In a disinfecting robot, a plastic hood collects fog over an opening in the tank's lid plate. The joint between them must keep fog and splashes from the electrics outside. Origin: the centre of the opening.

- Opening in plate and hood: 44 x 68, corner radius 6.
- Hood's flange: 78 x 79, corner radius 6, flat, in printed nylon.
- Four spacers, 8 across, at (±31, ±31), are part of the flange. They hold it 1.4 mm above the plate when the screws are tight.
- Inside: wet fog of water-based disinfectant, at barely more than room pressure.
- The hood comes off now and then for service.
- 150 a year.

With a gap fixed at 1.4 mm by the spacers, the free choices are the material and how far to squeeze it. Closed-cell EPDM foam doesn't soak up the disinfectant and is soft enough for a printed flange. I take 2 mm sheet, squeezed by 30 %: that fills small unevenness without bowing the flange between its screws.

The outline and the opening follow the flange, so the foam leaves no ledge where liquid could stand. The land is 5.5 mm wide before and behind the opening, and 5 mm between the opening and the spacers' holes.

Four 8.5 mm holes pass the spacers with 0.25 mm all round, and locate the gasket while the hood goes on. They leave 3.7 mm of foam towards the outer edge. The piece is flat and is cut from sheet.

The part in FreeCAD (millimetres):

```python
"""Hood gasket."""

import FreeCAD as App
import Part
from FreeCAD import Vector

SIDES = (1, -1)


def corners(x, y, about=(0, 0)):
    return [(about[0] + s * x, about[1] + t * y) for t in (-1, 1) for s in SIDES]


GASKET_T = 2
SPACER_D = 8
HOOD = (44, 68, 6)
HOOD_FLANGE = (78, 79, 6)
HOOD_SCREWS = corners(31, 31)


def rods(d, spots, z0, z1):
    return [Part.makeCylinder(d / 2, z1 - z0, Vector(x, y, z0)) for x, y in spots]


def rounded(size, z0, z1):
    """A centred plate of a width and a height, with its corner radius."""
    w, h, r = size
    plate = Part.makeBox(w, h, z1 - z0, Vector(-w / 2, -h / 2, z0))
    upright = [e for e in plate.Edges if e.BoundBox.ZLength > (z1 - z0) / 2]
    return plate.makeFillet(r, upright)


size = HOOD_FLANGE
spots = HOOD_SCREWS
d = SPACER_D + 0.5
t = GASKET_T

opening = rounded(HOOD, -1, t + 1)

part = rounded(size, 0, t)
part = part.cut(opening)
part = part.cut(rods(d, spots, -1, t + 1))

result = part
Part.show(result)
```
